On a robot hand the little finger swings in toward the thumb about an upright axis. This part holds the finger out to the side of that axis. Origin on the axis, z up.
- Root joint: the fork's outer face is at x -13.8. Screw holes at y ±7.9, z ±7.9; 4 mm pilot hole at z 1; a 1.9 mm cable comes out near z 9.
- Finger: servo base face at z 13, centred at x -28, y 0. M1.6 threads on a 15.8 mm square, 3.94 mm pilot at y -1, cable socket at y -7.1. The servo's body starts at x -18.4.
- A light edge cover is held by two M2 screws in the face y 11, at x -32.3 and -23.7, z 9.2.
- It swings through 60°.
- The grasp bends it with 3.5 N m for seconds.
- Yearly need: 150.

The load comes down on a shelf beside the axis and leaves through an upright plate, so I mill both from one block of 7075. A joint at their corner would sit where the bending is greatest.

The shelf is 7.5 mm thick. It has to hold the cable's channel, 6.5 mm deep over a 1 mm skin, and the 4 mm threads for the cover in its edge. The upright is 4.2 mm. Just below the corner its full 22 mm width carries 3,500/(22 × 4.2²/6) = 54 MPa, and a 2.1 mm radius eases the corner itself.

A lip rises 3 mm behind the servo's body, 0.2 mm clear of it. The cable enters through a 3.5 mm hole from the fork and turns inside the shelf to the socket, so it isn't exposed as the finger swings. The channel runs straight from x -20.2, y 0 to the socket, which leaves 0.7 mm of wall beside the recess for the servo's pilot, and 0.4 mm at the recess's lead-in. With a bend at x -22 it would leave only 0.14 mm, and the lead-in would break through it. The servo's screws come from below, with 2.4 mm under their heads.

The model, in CadQuery:

```python
"""Little crank."""

from math import atan2, degrees, dist, radians, tan
import cadquery as cq


def heading(a, b):
    return degrees(atan2(b[1] - a[1], b[0] - a[0]))


LINK = 38.8
LITTLE_OUT = 28
LITTLE_UP = 38
HALF, REACH, SIDE = 9.6, 25, 11
BOLT, GRIP = 7.9, 2.4
PILOT_D, PILOT_H, PILOT_Z = 4, 0.8, -1
FIT = 0.03
LEAD_IN = 0.3
WINDOW_LOW = -8.8
WINDOW_HIGH = -5.4
REAM_ROOM = 0.55
FORK = LINK - REACH
NOTCH_D = 3.4
CRANK_T, CRANK_LOW, CRANK_SHELF, CRANK_BLEND = 4.2, -13, 7.5, 2.1
EDGE_SCREWS = [(-LITTLE_OUT + k * 4.3, 9.2) for k in (-1, 1)]
PITCH = {1.6: 0.35, 2: 0.4, 2.5: 0.45, 3: 0.5}
CLEAR = {1.6: 1.8, 2: 2.2, 2.5: 2.7, 3: 3.4}


def track(width, a, b, z, depth):
    """A slot from a to b, sunk from height z."""
    return (
        cq.Workplane("XY", origin=((a[0] + b[0]) / 2, (a[1] + b[1]) / 2, z))
        .slot2D(dist(a, b) + width, width, heading(a, b))
        .extrude(-depth)
    )


def tapped(point, direction, size, depth, run_out=3):
    """A blind thread across Z, its core drilled run_out pitches deeper."""
    core, drilled = size - PITCH[size], depth + run_out * PITCH[size]
    tip = drilled + core / 2 * tan(radians(20))
    return (
        cq.Workplane(cq.Plane(origin=point, xDir=direction, normal=(0, 0, 1)))
        .polyline([(0, 0), (0, size / 2), (depth, size / 2), (depth, core / 2), (drilled, core / 2), (tip, 0)])
        .close()
        .revolve(360, (0, 0, 0), (1, 0, 0))
    )


def reamed(point, d, depth, lead_in):
    """A blind seat facing up, drilled a little deeper for the reamer."""
    r, drilled = d / 2, depth + REAM_ROOM
    return (
        cq.Workplane("XZ", origin=point)
        .polyline([(0, 0), (r + lead_in, 0), (r, -lead_in), (r, -depth),
                   (r - 0.1, -depth), (r - 0.1, -drilled), (0, -drilled)])
        .close()
        .revolve(360, (0, 0, 0), (0, 1, 0))
    )


PLUG_Z = (WINDOW_LOW + WINDOW_HIGH) / 2

top, outer, end = LITTLE_UP - REACH, -FORK - CRANK_T, -LITTLE_OUT - HALF - 0.8

body = (
    cq.Workplane("XZ")
    .polyline([(-FORK, CRANK_LOW), (-FORK, top - 1), (-FORK - 2.6, top + 3), (outer - 0.2, top + 3), (outer - 0.2, top), (end, top),
               (end, top - CRANK_SHELF), (outer, top - CRANK_SHELF), (outer, CRANK_LOW)])
    .close()
    .extrude(SIDE, both=True)
    .edges(cq.selectors.NearestToPointSelector((outer, 0, top - CRANK_SHELF)))
    .fillet(CRANK_BLEND)
)

# the fork's side: pilot, two clearance holes and two threads
fork_face = cq.Workplane("YZ", origin=(-FORK, 0, 0))
body = body.union(fork_face.center(0, -PILOT_Z).circle((PILOT_D - 2 * FIT) / 2).extrude(PILOT_H))
body = body.cut(fork_face.pushPoints([(-BOLT, -BOLT), (BOLT, -BOLT)]).circle(1.6 / 2).extrude(-CRANK_T))
for y in (-BOLT, BOLT):
    body = body.cut(tapped((-FORK, y, BOLT), (-1, 0, 0), 1.6, 3.6))

# where the module's base is screwed on: four counterbores and the pilot's recess
body = body.cut(reamed((-LITTLE_OUT, PILOT_Z, top), PILOT_D, PILOT_H + 0.2, LEAD_IN))
for z, d, depth in [(top, CLEAR[1.6], GRIP), (top - GRIP, NOTCH_D - 0.2, CRANK_SHELF)]:
    body = body.cut(
        cq.Workplane("XY", origin=(-LITTLE_OUT, 0, z))
        .rarray(2 * BOLT, 2 * BOLT, 2, 2)
        .circle(d / 2)
        .extrude(-depth)
    )

# cable way, straight to clear the pilot's recess
body = body.cut(track(3.6, (outer - 2.2, 0), (-LITTLE_OUT, PLUG_Z), top, CRANK_SHELF - 1))
body = body.cut(track(4.4, (-LITTLE_OUT - 1.5, PLUG_Z), (-LITTLE_OUT + 1.5, PLUG_Z), top, CRANK_SHELF - 1))
body = body.cut(cq.Workplane("YZ", origin=(-FORK, 0, 8.6)).circle(3.5 / 2).extrude(-6.5))

for x, z in EDGE_SCREWS:
    body = body.cut(tapped((x, SIDE, z), (0, -1, 0), 2, 4))

result = body
```
